- Handhold on the end of a wheelbarrow's handle.
- Datum: the open end of the handle, a galvanised steel tube, 31.75 mm outside diameter, straight for the last 143 mm.
- Pushed on by hand force at assembly, without glue or screws; must stay on when the barrow is pulled backwards.
- A gloved hand lifts up to 390 N and pushes forwards at the same time; it must not slide up the tube.
- Wet, muddy, cold; the cut tube end must be covered.
- Two a barrow, so 8,000 a year.

Grip on a wet tube comes from stretch. The bore is 30 mm, so the 31.75 mm tube opens it by 6 %, and three rings, 0.25 mm high, press harder still. Soft TPE allows this, and rings so low can be stripped off the moulding core.

The bore is 112 mm deep with a 2 mm lead-in chamfer. A 3 mm end wall covers the cut tube, and the whole grip, 115 mm long, stays on the straight part.

A collar of 55 mm diameter at the front stops the hand sliding up the handle. Behind it the body is 36 mm in diameter, which leaves a 3 mm wall, with ten ribs standing 1 mm proud for a muddy glove. The outer end is rounded at 6 mm, which thins the wall to 1.8 mm at the corner of the bore, where the tube's cut edge sits. The ribs are round in section, so they leave the side cheeks of the mould cleanly.

The part in OpenSCAD (millimetres):

```openscad
// Grip. The origin is at the middle of its open mouth, on the collar's face; the handle's end, the brief's datum, comes to z = 112.

$fn = 96;

GRIP_D = 36;
GRIP_L = 115;
GUARD_D = 55;
GUARD_T = 5;

// the bore and its rings stretch onto the handle's tube
GRIP_BORE = 30;
GRIP_LEAD = 2;
GRIP_END = 3;
BARBS = 3;
BARB_PITCH = 27;
BARB_H = 0.25;

RIBS = 10;
RIB_PITCH = 9;
RIB_R = 1;

eps = 0.01;

// Half profiles: x is the radius, y is the height.

module rings(radius, height, pitch, count) {
    for (i = [0 : count - 1])
        translate([radius, height + (i - (count - 1) / 2) * pitch])
            circle(RIB_R);
}

module guard() {
    fillet = 2 * RIB_R;
    hull() {
        square([GUARD_D / 2 - fillet, GUARD_T]);
        for (y = [fillet, GUARD_T - fillet])
            translate([GUARD_D / 2 - fillet, y])
                circle(fillet);
    }
}

module body() {
    fillet = 2 * GRIP_END;
    hull() {
        square([GRIP_D / 2, GRIP_L - fillet]);
        square([GRIP_D / 2 - fillet, GRIP_L]);
        translate([GRIP_D / 2 - fillet, GRIP_L - fillet])
            circle(fillet);
    }
}

module bore() {
    polygon([
        [-eps, -eps],
        [GRIP_BORE / 2 + GRIP_LEAD + eps, -eps],
        [GRIP_BORE / 2, GRIP_LEAD],
        [GRIP_BORE / 2, GRIP_L - GRIP_END],
        [-eps, GRIP_L - GRIP_END]
    ]);
}

module grip() {
    rotate_extrude() {
        difference() {
            union() {
                body();
                guard();
                rings(GRIP_D / 2, (GRIP_L + GUARD_T) / 2, RIB_PITCH, RIBS);
            }
            bore();
        }
        rings(GRIP_BORE / 2 + RIB_R - BARB_H, GRIP_L / 2, BARB_PITCH, BARBS);
    }
}

grip();
```
